Rear face of a rack-mounted pump controller, holding connectors and fan. Seen from outside, x is right and z up from the middle of the case's bottom edge. The opening is 431.4 x 132.5 mm; rails 2.5 mm inside it take M2.5 screws at x 0, ±208.3, z 5, 127.5.

- Mains plug (−147.5, 79.5): body 13 x 42 high, M3 at ±26 vertically.
- Pump socket (122.7, 73.5): 13 x 54, M3 at ±32.
- D-sub (−17, 88), upright, the D's long side to the left: 9.2 x 25.6, M3 at ±16.65.
- Fan (53, 67): bore 76, M4 on a 71.5 square.
- Selector (−112.5, 72): 20 mm bush, threaded from 2 mm behind its flange, 3 mm key on top.
- Breaker bush (−67, 72): 10 mm.
- M4 earth screw (−112.5, 104).

The fan, 85 g, is the heaviest unit. Room air, 0 to 40 °C. Earth resistance 0.1 ohm at most. 400 a year.

So many different openings in one flat plate suit a laser: it needs no tool for any of them. I use 2.5 mm aluminium sheet. That brings the panel flush with the case, and it is thick enough for the selector, whose nut would run out of thread on anything under 2 mm.

The blank is 430.6 x 132 mm, which leaves 0.4 mm at each side and 0.25 mm above and below.

The fan's opening is a 78 mm square cut back by a 90 mm circle. The flats clear the 76 mm bore. A full square would swallow the fan's screw holes, while the circle leaves 3.3 mm of metal beside each.

The selector's hole has a 3.4 mm keyway, so the switch can't turn with its knob. The connector bodies get 0.3 to 0.4 mm all round, and their M3 screws 3.4 mm holes.

The six panel screws are countersunk. The panel is painted, but countersinks and earth point are masked, because paint there would break the earth path.

The model, in OpenSCAD:

```openscad
// Rear panel, lying flat: y here is the brief's z, and the outer face is at z = 0.

$fn = 96;

HEIGHT = 132.5;
MID = HEIGHT / 2;
PANEL_W = 430.6;
PANEL_H = 132;
PANEL_T = 2.5;
CUT_PLAY = 0.4;
PANEL_SCREW_X = [-208.3, 0, 208.3];
PANEL_SCREW_DROP = 5;
PANEL_SCREWS = [for (z = [PANEL_SCREW_DROP, HEIGHT - PANEL_SCREW_DROP], x = PANEL_SCREW_X) [x, z]];
PLUG_X = -147.5;
SOCKET_X = 122.7;
PLUG_ROWS = 6;
SOCKET_ROWS = 8;
BLADE_PITCH = 6;
TAIL_W = 13;
GUIDE_TOP = 105.5;
SELECTOR = [-112.5, 72];
BREAKER = [-67, 72];
BREAKER_D = 10;
SELECTOR_D = 20;
EARTH_SCREW = [SELECTOR[0], 104];
DSUB = [-17, 88];
DSUB_POSTS = 33.3;
FAN = [53, 67];
FAN_PITCH = 71.5;
GUARD_OPEN = 78;
GUARD_ROUND = 90;
CLEAR_M2_5 = 2.9;
CLEAR_M3 = 3.4;
CLEAR_M4 = 4.5;
SUNK_M2_5 = 5.5;
eps = 0.01;

function shifted(origin, points) = [for (p = points) origin + p];

function corners(dx, dy) = [for (s = [-1, 1], t = [-1, 1]) [s * dx / 2, t * dy / 2]];

function guide_offset(rows) = rows * BLADE_PITCH / 2 + 8;

PLUG = [PLUG_X, GUIDE_TOP - guide_offset(PLUG_ROWS)];
SOCKET = [SOCKET_X, GUIDE_TOP - guide_offset(SOCKET_ROWS)];
GUIDE_PINS = [for (p = [PLUG, SOCKET]) [p[0], GUIDE_TOP]];
GUIDE_BUSHES = [for (p = [PLUG, SOCKET]) [p[0], 2 * p[1] - GUIDE_TOP]];
JACK_POSTS = shifted(DSUB, [[0, -DSUB_POSTS / 2], [0, DSUB_POSTS / 2]]);
FAN_SCREWS = shifted(FAN, corners(FAN_PITCH, FAN_PITCH));

module fan_opening() {
    intersection() {
        square(GUARD_OPEN, center = true);
        circle(d = GUARD_ROUND, $fn = 192);
    }
}

// long side towards -x, flanks at 80 degrees to it
module d_shape(length, width, radius) {
    short = length - 2 * width / tan(80);
    offset(r = radius) offset(delta = -radius)
        polygon([
            [-width / 2, -length / 2],
            [width / 2, -short / 2],
            [width / 2, short / 2],
            [-width / 2, length / 2]
        ]);
}

module holes(places, d) {
    for (p = places) translate(p) circle(d = d);
}

module rear_blank() {
    difference() {
        translate([0, MID])
            offset(r = 0.5) square([PANEL_W - 1, PANEL_H - 1], center = true);
        for (p = [[PLUG, PLUG_ROWS], [SOCKET, SOCKET_ROWS]])
            translate(p[0])
                square([TAIL_W + 0.6, p[1] * BLADE_PITCH + 6.6], center = true);
        translate(FAN) fan_opening();
        translate(DSUB) d_shape(26.4, 10, 2.5);
        holes([SELECTOR], SELECTOR_D + CUT_PLAY);
        holes([BREAKER], BREAKER_D + CUT_PLAY);
        holes(concat(FAN_SCREWS, [EARTH_SCREW]), CLEAR_M4);
        holes(concat(GUIDE_PINS, GUIDE_BUSHES, JACK_POSTS), CLEAR_M3);
        translate([SELECTOR[0], SELECTOR[1] + SELECTOR_D / 2])  // keyway against turning
            square([3 + CUT_PLAY, 3], center = true);
    }
}

// 90 degree countersink, open at z = 0
module countersunk_hole(d, sunk) {
    depth = (sunk - d) / 2;
    rotate_extrude()
        polygon([
            [0, -PANEL_T - 1],
            [d / 2, -PANEL_T - 1],
            [d / 2, -depth],
            [sunk / 2 + eps, eps],
            [0, eps]
        ]);
}

difference() {
    translate([0, 0, -PANEL_T]) linear_extrude(PANEL_T) rear_blank();
    for (p = PANEL_SCREWS)
        translate([p[0], p[1], 0]) countersunk_hole(CLEAR_M2_5, SUNK_M2_5);
}
```
